- This beam closes the right edge of a rail cart's deck and helps carry the outer wheel bearings.
- Datum: the beam's middle along the track, at half its height.
- It fits between two end beams 3,450 mm apart. Its inner face is 75 mm inside the deck's edge.
- The deck lies on top. Bearing seats are welded on 200 mm lower, 1,200 mm each way from the middle, and each pushes up with about 12 kN.
- An emergency stop station is mounted 806 mm from the middle, at half height: case 68 × 68 and 53 mm deep, 89 with its button. It has four M5 screws at ±42 along and ±24 up, and a 12 mm round socket at its back.
- People walk past. The button must be within reach, but its case shouldn't stand out.
- One per cart, 120 a year.

A 200 × 75 channel fills the height between deck and seats and reaches the deck's edge. I saw it from UPN 200 stock in S235 to 3,450 mm; no other forming is needed. That section has an 8.5 mm web and tapered flanges of 11.5 mm, not the even 10 mm wall that the program draws, so the program must be changed to it before the beam is made.

If the two 12 kN seat forces had to be balanced at mid-length by the beam alone, the moment would be 12 × 1.2 = 14.4 kN m. With the UPN 200's section modulus of 191 cm³ that is 75 MPa.

The flanges point outward, so the stop station sits on the web between them. Its case, 53 mm deep, stays behind the 66.5 mm flange lips, and the button stands 22.5 mm proud of them for a hand to hit.

A 16 mm hole passes the socket with 2 mm all round. The M5 threads are tapped straight into the 8.5 mm web, so no nuts are needed behind it. All five holes are drilled in a jig.

CAD program (CadQuery, mm):

```python
"""Drilled side beam. The right one, which carries a stop button"""

import cadquery as cq

DECK_L = 3600
BEAM_H = 200
BEAM_B = 75
BEAM_T = 10
END_Y = DECK_L / 2 - BEAM_B
DUCT_Y = 796
SIDE_STOP_HOLE = 16
SIDE_STOP_Y = DUCT_Y + 10
SIDE_STOP_SCREWS = [(x * 42, y * 24) for x in (-1, 1) for y in (-1, 1)]


def channel(length, height, flange, wall):
    """Along x, with its back on z = 0 and its flanges toward +z."""
    inside = (
        cq.Workplane("XY", origin=(0, 0, wall))
        .box(length, height - 2 * wall, flange, centered=(True, True, False))
    )
    return (
        cq.Workplane("XY")
        .box(length, height, flange, centered=(True, True, False))
        .cut(inside)
    )


def make_side_beam():
    return channel(2 * END_Y, BEAM_H, BEAM_B, BEAM_T)


SIDE_BEAM_TAPS = [(SIDE_STOP_Y + x, y) for x, y in SIDE_STOP_SCREWS]

beam = (
    make_side_beam()
    .copyWorkplane(cq.Workplane("XY", origin=(0, 0, BEAM_T)))
    .pushPoints([(SIDE_STOP_Y, 0)])
    .hole(SIDE_STOP_HOLE)
    .pushPoints(SIDE_BEAM_TAPS)
    .hole(5)  # M5
)

result = beam
```
